Heights for this motor shaft are from the top face of the drone's arm.

It runs in two ball bearings with bores of 1.492 to 1.500 mm, at 0.05 to 1.25 mm and 2.0 to 3.2 mm. The rotor's cap has an H7 bore of 2 mm from 3.35 to 5.35 mm, and must be fixed there for good. Above it goes a propeller with a hub 5 mm high, for a 1.5 mm shaft, pushed on and pulled off by the pilot with about 30 N.

Under the motor the arm has a 3.5 mm hole, 2 mm deep, through which an anvil can reach. Nothing may stick out below it.

The rotor pulls up with 0.3 N, turns at 89,000 rpm unloaded at 3.8 V and passes 2 mN m. It must lift out when a bearing wears, and no assembly force may go through the balls. 12,000 a year.

The bearings must slide on, but the cap must never slip, so the shaft has two ground diameters. The journal is 1.49 mm. The seat above it is 2.02 mm, ground to s6 for a press fit in the cap. 420 stainless is turned in one chucking, hardened and then ground.

The seat's lower end, at 3.2 mm, is a shoulder that rests on the upper bearing. A flange 2.6 mm across and 0.2 mm thick stops the cap at 5.35 mm and seats the propeller. The 1.5 mm pin above it is 4.15 mm long and ends inside the hub.

A groove 1.2 mm in diameter takes an E-clip under the lower bearing. The clip holds the 0.3 N pull with 0.08 mm of end float and comes off sideways once the motor is off the arm. The shaft ends at -1.3 mm, inside the arm's hole, where the anvil carries the 30 N as the propeller is pushed on. To pull it off, the pilot must hold the cap, or the clip loads the lower bearing.

The model, in build123d:

```python
"""Shaft. It is pressed into the cap up to its flange, on which the propeller seats. Its shoulder lies on the upper bearing, and its groove takes the E-clip."""

from build123d import *

TUBE_H = 3.2
LEAD_IN = 0.1
LOWER_BEARING_Z = 0.05
CAP_Z = 4.25
CAP_H = 1.1
BOSS_BORE = 2
SHAFT_D, SHAFT_GRIP, SHAFT_TOP, SHAFT_END, SHAFT_CHAMFER = 1.5, 0.02, 9.7, -1.3, 0.15  # its seat in the boss is ground to s6
SHAFT_FLANGE_D, SHAFT_FLANGE_T = 2.6, 0.2
JOURNAL_PLAY = 0.01  # the journal slides through the bearings, whose bores are 1.492 to 1.500
JOURNAL_D = SHAFT_D - JOURNAL_PLAY
E_CLIP_T = 0.3
GROOVE_D = 1.2
GROOVE_W = 0.5
END_FLOAT = 0.08
GROOVE_Z = LOWER_BEARING_Z - END_FLOAT - E_CLIP_T
PROP_Z = CAP_Z + CAP_H + SHAFT_FLANGE_T


def rounded(points, radius):
    """A polygon with all its corners rounded."""
    with BuildSketch() as shape:
        with BuildLine():
            Polyline(*points, close=True)
        make_face()
        if radius:
            fillet(shape.vertices(), radius)
    face = shape.face()
    return face if face.normal_at().Z > 0 else -face


def turned(profile):
    """A solid of revolution about z, from points (radius, z)."""
    with BuildPart() as solid:
        with BuildSketch(Plane.XZ):
            add(rounded(profile, 0))
        revolve(axis=Axis.Z)
    return solid.part


pin, journal, seat, groove, flange = SHAFT_D / 2, JOURNAL_D / 2, (BOSS_BORE + SHAFT_GRIP) / 2, GROOVE_D / 2, SHAFT_FLANGE_D / 2
under = PROP_Z - SHAFT_FLANGE_T

result = turned([(0, SHAFT_END), (journal - SHAFT_CHAMFER, SHAFT_END), (journal, SHAFT_END + SHAFT_CHAMFER),
               (journal, GROOVE_Z), (groove, GROOVE_Z), (groove, GROOVE_Z + GROOVE_W), (journal, GROOVE_Z + GROOVE_W),
               (journal, TUBE_H), (seat - LEAD_IN / 2, TUBE_H), (seat, TUBE_H + SHAFT_CHAMFER), (seat, under), (flange, under), (flange, PROP_Z),
               (pin, PROP_Z), (pin, SHAFT_TOP - SHAFT_CHAMFER), (pin - SHAFT_CHAMFER, SHAFT_TOP), (0, SHAFT_TOP)])
```
